- Job: stiffen the welded base of a low rack-lifting truck across its rear, between the two rear castor supports.
- Datum: the middle of the rib's foot, on top of the 8 mm steel base plate.
- Castor supports: bent from 8 mm steel plate. Their front legs stand in line with the rib and begin 210 mm to each side.
- Two lengthwise ribs, 8 mm thick and 60 mm high, butt against the front face 70 mm to each side.
- Load: each rear castor pushes up with as much as 2.8 kN, 255 mm from the middle. On an uneven floor one can take 5.6 kN and the other almost nothing. The lengthwise ribs bring the load down.
- A bought cable tie with an M4 screw eye sits on top, in the middle.
- Indoors, dry. 200 a year.

The rib works as a short beam: castors push up outside, the lengthwise ribs push down inside. The moment between those ribs is 2,800 N x (255 - 70) mm = 518 N m.

A flat piece of 8 mm S235 matches its neighbours for welding and is laser-cut. It is 420 mm long, to fill the space between the castor supports, and 64 mm high. The weakest section is the middle, where the tie's M4 hole enters the top edge, drilled 12 mm deep. There the rib alone sees about 130 MPa, against a yield of 235, and the base plate welded under it helps.

The thread is 9 mm deep and sits in the middle of the 8 mm edge, which leaves 2 mm of steel on each side. No holes pass through the face, so beside a lengthwise rib the full depth carries the one-sided load, at about 190 MPa.

The part in FreeCAD (millimetres):

```python
"""Rear rib, drawn lying on its rear face: x runs along it, y up from its foot, z forward.

The origin is the middle of the foot's rear edge, 4 mm behind the middle of the foot.
"""

import FreeCAD as App
import Part
from FreeCAD import Vector

PITCH = {3: 0.5, 4: 0.7, 5: 0.8, 6: 1, 8: 1.25}  # coarse threads, ISO 261
RIB_T = 8
REAR_RIB_H = 64
CASTOR_Y = 255
BRIDGE_W = 90
RIB_TIE_TAP = 9
RIB_TIE_DRILL = 12


def tap(piece, places, m, thread, depth, into):
    """Blind tapped holes: the thread, then the core hole with its point."""
    core = (m - PITCH[m]) / 2
    for place in places:
        hole = Part.makeCylinder(m / 2, thread, place, into).multiFuse([
            Part.makeCylinder(core, depth - thread, place + into * thread, into),
            Part.makeCone(core, 0, 0.6 * core, place + into * depth, into),
        ])
        piece = piece.cut(hole)
    return piece


def rib(length, height):
    return Part.makeBox(length, height, RIB_T, Vector(-length / 2, 0, 0))


RIB_TIE = Vector(0, REAR_RIB_H, RIB_T / 2)

part = rib(2 * CASTOR_Y - BRIDGE_W, REAR_RIB_H)
part = tap(part, [RIB_TIE], 4, RIB_TIE_TAP, RIB_TIE_DRILL, Vector(0, -1, 0))

result = part
Part.show(result)
```
